This gear takes the motor's power to the main gear of an unmanned helicopter. It sits on a plain 8 mm motor shaft with a 3 mm cross hole. The main gear is acetal: 105 teeth, module 2, 20° pressure angle, no profile shift, 22 mm face. The shafts are 118.0 mm apart, and the ratio must be 8.75.

Measure heights from the lower face of the main gear's teeth. The shaft's cross hole is at +28 mm. A bearing block lies below at -6 mm, another above at +34 mm.

Peak torque is 5.5 N m at 11,375 rpm. It runs dry, in dust, from 0 to 40 °C, and the acetal will grow as it warms, so the mesh must not bind. We need 20 a year.

A ratio of 8.75 to 105 teeth means 12 teeth. At 20° that few are undercut unless the profile is shifted by about (17 - 12) / 17 = 0.29, so I shift it by 0.3. The working centres are then 117.6 mm. The given 118.0 leaves 0.4 mm, which becomes 2 × 0.4 × tan 20° = 0.29 mm of backlash for the warm acetal.

The teeth are 24 mm wide, 1 mm past the main gear at each side, so a small error in height costs no contact. Peak tooth force is 5.5 / 0.012 = 458 N, easy for 42CrMo4, which also keeps its shape against the plastic.

A 17 mm hub rises above the teeth for a 3 mm spring pin. It is smaller than the 20.2 mm root circle, so the hob runs out freely. At peak the pin sees 5.5 / 0.008 = 690 N on each shear plane. Total length is 34 mm, which leaves 1 mm under the upper block. The gear is turned, reamed, hobbed, cross-drilled and blackened.

The part in CadQuery (millimetres):

```python
"""Pinion. Its lower face is at z = 0, 1 mm below the lower face of the main gear's teeth.

PINION_Z and PINION_PIN_Z are heights in the whole helicopter; only their difference counts here.
"""

from math import acos, cos, degrees, pi, radians, sin, sqrt, tan
import cadquery as cq


def polar(r, angle):
    return r * cos(radians(angle)), r * sin(radians(angle))


MAIN_MODULE = 2
BACKLASH = 0.12
PINION_TEETH = 12
PINION_SHIFT = 0.3
PINION_Z = 367
PINION_PIN_Z = 396


def gear_outline(sketch, teeth, module, shift):
    """Involute teeth, the first on X; they run a little past the blank's rim."""
    pitch, thick = module * teeth / 2, module * (pi / 2 + 2 * shift * tan(radians(20))) - BACKLASH
    base, root, tip = pitch * cos(radians(20)), pitch + (shift - 1.25) * module, pitch + (shift + 1.05) * module

    def involute(r):
        return sqrt(max(r * r / base ** 2 - 1, 0)) - acos(min(base / r, 1))

    def half(r):
        return degrees(thick / (2 * pitch) + involute(pitch) - involute(r))

    radii = [base, (base + tip) / 2, tip]
    sketch = sketch.moveTo(*polar(root, -half(base)))
    for k in range(teeth):
        up, down = ([polar(r, 360 * k / teeth + s * half(r)) for r in radii] for s in (-1, 1))
        sketch = (
            sketch.lineTo(*up[0])
            .threePointArc(up[1], up[2])
            .lineTo(*down[2])
            .threePointArc(down[1], down[0])
            .lineTo(*polar(root, 360 * k / teeth + half(base)))
            .lineTo(*polar(root, 360 * (k + 1) / teeth - half(base)))
        )
    return sketch.close()


def tip_radius(teeth, module, shift=0):
    return module * (teeth / 2 + 1 + shift)


def steel_gear_blank(teeth, face, hub, length):
    tip = tip_radius(*teeth)
    return [(4.51, 0), (tip, 0), (tip, face), (hub / 2, face), (hub / 2, length - 0.5), (hub / 2 - 0.5, length), (4.01, length), (4.01, 0.5)]


PINION = ((PINION_TEETH, MAIN_MODULE, PINION_SHIFT), 24, 17, 34)


def steel_gear(teeth, face, hub, length, pin):
    blank = (
        cq.Workplane("XZ")
        .polyline(steel_gear_blank(teeth, face, hub, length))
        .close()
        .revolve(360, (0, 0, 0), (0, 1, 0))
    )
    cross_hole = cq.Workplane("XZ", origin=(0, 0, pin)).circle(3 / 2).extrude(hub / 2 + 1, both=True)
    count, module, shift = teeth
    gaps = gear_outline(cq.Workplane("XY").circle(module * count), count, module, shift).extrude(face)
    return blank.cut(cross_hole).cut(gaps)


result = steel_gear(*PINION, PINION_PIN_Z - PINION_Z)
```
